- Two of these hold a welder's plastic handle out from its front panel.
- Datum: the panel's front face.
- Handle: its seat is a 3 mm plastic wall from 64 to 67 mm out, with a 9.2 mm hole that flares upward to 11.6 mm high at the outer face.
- A plastic trim covers the panel's first 3 mm, with a 12.6 mm hole for the post.
- An M6 x 80 screw runs through handle, post, the 1.2 mm steel panel and a 3 mm steel bracket behind it, to a nut; under its head lies a 12 mm washer.
- Load: 175 N upward on each post's share of the handle, acting 103 mm from the panel.
- The plastic must not creep loose under the screw.
- Workshop air, hand contact nearby. 6,000 a year.

The load bends the post most at the panel: 175 × 103 = 18,000 N·mm. A 12 mm round with a 6.5 mm bore has a section modulus of 155 mm³, so the bending stress is 116 MPa even if the trim gives no help. At the foot of the thinner nose, 64 mm out, it is at most 175 × 39/52 = 131 MPa. The post only stands on the panel, so the screw must hold its foot down, with at least 18,000/6 = 3,000 N to keep it from tipping over its edge. Tighten the screw to 6 N·m, which gives about 5,000 N. The nose carries this force on 30.4 mm², which adds 164 MPa and makes 295 MPa in all. Cold-drawn free-cutting steel yields at about 400 MPa, and turns quickly from stock bar. Don't use the 10 N·m that is usual for M6: it would bring the nose to about 405 MPa.

The outer 3 mm is turned down to 9 mm. This nose passes through the hole in the handle's wall and ends level with it at 67 mm. The washer therefore tightens on steel, and the plastic is held between washer and shoulder, at the sides and below, without taking the screw's full force.

The 12 mm body passes the trim with 0.3 mm all round. The post is turned and bored in one set-up, tumbled to take off the burrs, and zinc plated.

CAD program (CadQuery, mm):

```python
"""Handle post."""

import cadquery as cq

MOULD_T = 3
HANDLE_SEAT = -67
POST_D = 12
POST_NOSE = 9
POST_BORE = 6.5

result = (
    cq.Workplane("XY")
    .circle(POST_D / 2)
    .extrude(-HANDLE_SEAT - MOULD_T)
    .faces(">Z")
    .workplane()
    .circle(POST_NOSE / 2)
    .extrude(MOULD_T)
    .faces(">Z")
    .workplane()
    .hole(POST_BORE)
)
```
